Each of a drone's six arms hands its load to two flat plates inside the body, through a short carbon tube. This part joins tube and plates. 360 a year.

Datum: the tube's axis, where the tube begins; x outward.
- Tube: 56.6 mm outside, 55 inside, bonded, with two M3 cross screws at x = 15, one on each side.
- Plates: inner faces 55 mm above and below the axis. At x = -6 each has M3 clearance holes 5 mm to either side, and 3.1 mm holes for 3 mm dowels 11.5 mm to either side. The dowels set the arm's direction.
- Load: 120 N upward, 672 mm out from the datum.
- Power and signal wires run through into the tube.
- Weight matters greatly.

The arm brings 120 × 672 = 81 N m. Across plates 110 mm apart that becomes about 730 N, inward at the top and outward at the bottom. The bracket is therefore an upright frame with a round boss for the tube.

It is milled from 7075-T6 bar, because the frame is cut down to very little: 12 mm deep, 57 mm wide at the tube and 32 mm at the feet, with rails of 2.2 mm and feet of 4.5 mm.

The boss is 54.8 mm across, which leaves 0.1 mm for glue, and 20 mm long. In bending the glue sees 80,600 / (π × 27.4² × 20) = 1.7 MPa, little for epoxy.

A 52.8 mm bore lets the wires through and leaves the boss only 1 mm thick, too thin for a thread. In its outer half the bore has two flats, 48 mm apart, so the cross screws get 3.4 mm of metal. Dowels are pressed into reamed holes in the feet.

CAD program (build123d, mm):

```python
"""Wall bracket."""

import math
from build123d import *

GLUE = 0.2  # on the diameter of a bonded sleeve
DOWEL_D = 3
DOWEL_TIGHT = DOWEL_D - 0.03
TUBE_WALL = 0.8
STUB_TUBE_D = 56.6
BRACKET_HALF, BRACKET_T, BRACKET_W, BRACKET_WAIST, BRACKET_FOOT_W = 55, 12, 57, 8, 32
BRACKET_FOOT, BRACKET_RAIL, BRACKET_BOSS, BRACKET_BORE, BRACKET_WINDOW_R = 4.5, 2.2, 20, 52.8, 3.5
BRACKET_RIM, BRACKET_RIM_W, BRACKET_RIM_R = 10, 48, 8  # the end of the bore has two flats, for the screws
BRACKET_SCREW_Y = 5
BRACKET_DOWEL_Y = 11.5
ROOT_SCREW_X, ROOT_SCREW_ANGLES = 15, (90, 270)  # from the stub tube's inner end
sin = lambda degrees: math.sin(math.radians(degrees))
cos = lambda degrees: math.cos(math.radians(degrees))
DOWN = (Align.CENTER, Align.CENTER, Align.MAX)


def outline(half, corner, inset=0):
    """A flat shape, symmetric about x = 0, with round corners."""
    with BuildSketch(mode=Mode.PRIVATE) as shape:
        Polygon(*half, *[(-x, y) for x, y in half[::-1] if x], align=None)
        fillet(shape.vertices(), corner)
        if inset:
            offset(amount=-inset)
    return shape.sketch


def radial(x, angle, radius):
    """The plane on a tube along x, at that angle from its top, looking outward."""
    way = Vector(0, -sin(angle), cos(angle))
    return Plane(Vector(x, 0, 0) + way * radius, x_dir=(1, 0, 0), z_dir=way)


def quartered(quarter, corner):
    """A flat shape, symmetric about x = 0 and y = 0, with round corners."""
    return outline([(x, -y) for x, y in quarter[::-1]] + quarter, corner)


def turned(profile, axis=Axis.Z):
    """A body of revolution from (radius, place along the axis) points, about z or x."""
    with BuildPart(mode=Mode.PRIVATE) as body:
        with BuildSketch(Plane.XZ if axis == Axis.Z else Plane.XY):
            Polygon(*[p if axis == Axis.Z else p[::-1] for p in profile], align=None)
        revolve(axis=axis)
    return body.part


BOSS_D = STUB_TUBE_D - 2 * TUBE_WALL - GLUE


def bracket_plan():
    """The ladder frame of a wall bracket, seen along its stub tube."""
    edge = [(BRACKET_W / 2, BRACKET_WAIST), (BRACKET_FOOT_W / 2, BRACKET_HALF)]
    lean = (BRACKET_W - BRACKET_FOOT_W) / 2 / (BRACKET_HALF - BRACKET_WAIST)
    waist, foot = BRACKET_W / 2 - BRACKET_RAIL, BRACKET_FOOT_W / 2 - BRACKET_RAIL + lean * BRACKET_FOOT
    with BuildSketch(mode=Mode.PRIVATE) as plan:
        add(quartered(edge, 2))
        with BuildSketch(mode=Mode.PRIVATE) as windows:
            Polygon((waist, BRACKET_WAIST), (foot, BRACKET_HALF - BRACKET_FOOT), (-foot, BRACKET_HALF - BRACKET_FOOT), (-waist, BRACKET_WAIST), align=None)
            Circle(BRACKET_BORE / 2 + 2, mode=Mode.SUBTRACT)
            fillet(windows.vertices(), BRACKET_WINDOW_R)
        add([windows.sketch, windows.sketch.rotate(Axis.Z, 180)], mode=Mode.SUBTRACT)
        Circle(BRACKET_BORE / 2, mode=Mode.SUBTRACT)
    return plan.sketch


def bracket_rim_bore():
    with BuildSketch(mode=Mode.PRIVATE) as bore:
        Circle(BRACKET_BORE / 2)
        Rectangle(BRACKET_RIM_W, 2 * BRACKET_BORE, mode=Mode.INTERSECT)
        fillet(bore.vertices().filter_by(lambda v: abs(v.Y) > 1), BRACKET_RIM_R)
    return bore.sketch


def bracket_feet(y):
    """The planes, looking outward, of four holes in a bracket's feet."""
    return [Plane((-BRACKET_T / 2, sy * y, sz * BRACKET_HALF), z_dir=(0, 0, sz)) for sz in (-1, 1) for sy in (-1, 1)]


plan, rim_bore = Plane.YZ * bracket_plan(), Plane.YZ * bracket_rim_bore()
boss = turned([(BRACKET_BORE / 2, 0), (BOSS_D / 2, 0), (BOSS_D / 2, BRACKET_BOSS - 0.3), (BOSS_D / 2 - 0.3, BRACKET_BOSS),
               (0, BRACKET_BOSS), (0, BRACKET_RIM), (BRACKET_BORE / 2, BRACKET_RIM)], Axis.X)
with BuildPart() as bracket:
    extrude(plan, amount=BRACKET_T, dir=(-1, 0, 0))
    add(boss)
    extrude(rim_bore, amount=BRACKET_BOSS, dir=(1, 0, 0), mode=Mode.SUBTRACT)
    for y, d in ((BRACKET_SCREW_Y, 3), (BRACKET_DOWEL_Y, DOWEL_TIGHT)):
        with Locations(*bracket_feet(y)):
            Cylinder(d / 2, BRACKET_FOOT + 2, align=DOWN, mode=Mode.SUBTRACT)
    with Locations(*[radial(ROOT_SCREW_X, a, BOSS_D / 2) for a in ROOT_SCREW_ANGLES]):
        Cylinder(3 / 2, 12, mode=Mode.SUBTRACT)

result = bracket.part
```
